At the tip of a lifting arm a 4 mm steel rope arrives level and leaves straight down. It needs a sheave to turn it.

- The axle is level, 15 mm across, 46 mm below the incoming rope's centre line and 46 mm behind the falling one.
- A fixed rope keeper lies 52 mm from the axle's centre.
- The cheeks either side are 100 mm apart; spacers fill what the sheave leaves.
- It runs on two ball bearings 6002 (15 x 32 x 9), with a spacer of 19.5 mm outside diameter between their inner rings.
- Rope pull is 830 N, and 1,300 N on overload. Rope speed is 40 m/min.
- The rope may lean sideways a little, and must not be worn by the groove.
- 5 to 40 C, 200 a year.

The axle's place fixes the pitch diameter at 92 mm, 23 times the rope's. The rope presses the groove with 830 / (46 x 4) = 4.5 MPa, and 7 MPa on overload. Acetal carries that, is kind to the rope and runs light, so the sheave is turned from acetal rod.

The rim is 100 mm across, 2 mm inside the keeper, so the 4 mm rope cannot slip between them. The groove has a round root of 2.15 mm radius, opens at 60 degrees and has rounded lips for a leaning rope.

A bearing seat is cut from each side, 9 mm deep, with a 12 mm web between as their stop. That makes the sheave 30 mm wide. The web's 28 mm bore clears the inner spacer.

Acetal grows more than steel when warm, by about 0.06 mm on this seat at 40 C. The seats are 31.8 mm, so they still grip.

CAD program (CadQuery, mm):

```python
"""Nose sheave."""

import math
import cadquery as cq

ROPE_D = 4
GROOVE_R, GROOVE_OPENING, GROOVE_LIP = 2.15, 60, 2            # rope grooves after DIN 15061
SHEAVE_PRESS = 0.2                                            # the acetal sheaves grip their bearings also when warm
NOSE_PITCH_D, NOSE_SHEAVE_D, NOSE_SHEAVE_W = 92, 100, 30
BEARING = {"6002": (15, 32, 9), "6003": (17, 35, 10), "6201": (12, 32, 10), "61826": (130, 165, 18)}


def cos(angle):
    return math.cos(math.radians(angle))


def sin(angle):
    return math.sin(math.radians(angle))


def tan(angle):
    return math.tan(math.radians(angle))


def groove_half_width(pitch_d, outside):
    """From the middle of a sheave's groove to where its rounded lip runs out in the rim."""
    flank = GROOVE_OPENING / 2
    return GROOVE_R / cos(flank) + ((outside - pitch_d + ROPE_D) / 2 - GROOVE_R) * tan(flank) + GROOVE_LIP * tan(45 - flank / 2)


NOSE_WEB = NOSE_SHEAVE_W - 2 * BEARING["6002"][2]


def make_nose_sheave():
    half, seat = NOSE_SHEAVE_W / 2, (BEARING["6002"][1] - SHEAVE_PRESS) / 2
    rim, bore, web = NOSE_SHEAVE_D / 2, 28 / 2, NOSE_WEB / 2

    # the groove: a round root, flared flanks and rounded lips
    flank = GROOVE_OPENING / 2
    root = (NOSE_PITCH_D - ROPE_D) / 2
    root_x, root_z = root + GROOVE_R * (1 - sin(flank)), GROOVE_R * cos(flank)
    edge = groove_half_width(NOSE_PITCH_D, NOSE_SHEAVE_D)
    turn = 45 - flank / 2
    mid_x, mid_z = rim - GROOVE_LIP * (1 - cos(turn)), edge - GROOVE_LIP * sin(turn)
    lip_x, lip_z = rim - GROOVE_LIP * (1 - sin(flank)), edge - GROOVE_LIP * cos(flank)

    return (
        cq.Workplane("XZ")
        .moveTo(seat + 0.5, -half)
        .lineTo(rim - 2, -half)
        .lineTo(rim, -half + 2)
        .lineTo(rim, -edge)
        .threePointArc((mid_x, -mid_z), (lip_x, -lip_z))
        .lineTo(root_x, -root_z)
        .threePointArc((root, 0), (root_x, root_z))
        .lineTo(lip_x, lip_z)
        .threePointArc((mid_x, mid_z), (rim, edge))
        .lineTo(rim, half - 2)
        .lineTo(rim - 2, half)
        .lineTo(seat + 0.5, half)
        .lineTo(seat, half - 0.5)
        .lineTo(seat, web)
        .lineTo(bore, web)
        .lineTo(bore, -web)
        .lineTo(seat, -web)
        .lineTo(seat, -half + 0.5)
        .close()
        .revolve(360, (0, 0, 0), (0, 1, 0))
    )


result = make_nose_sheave()
```
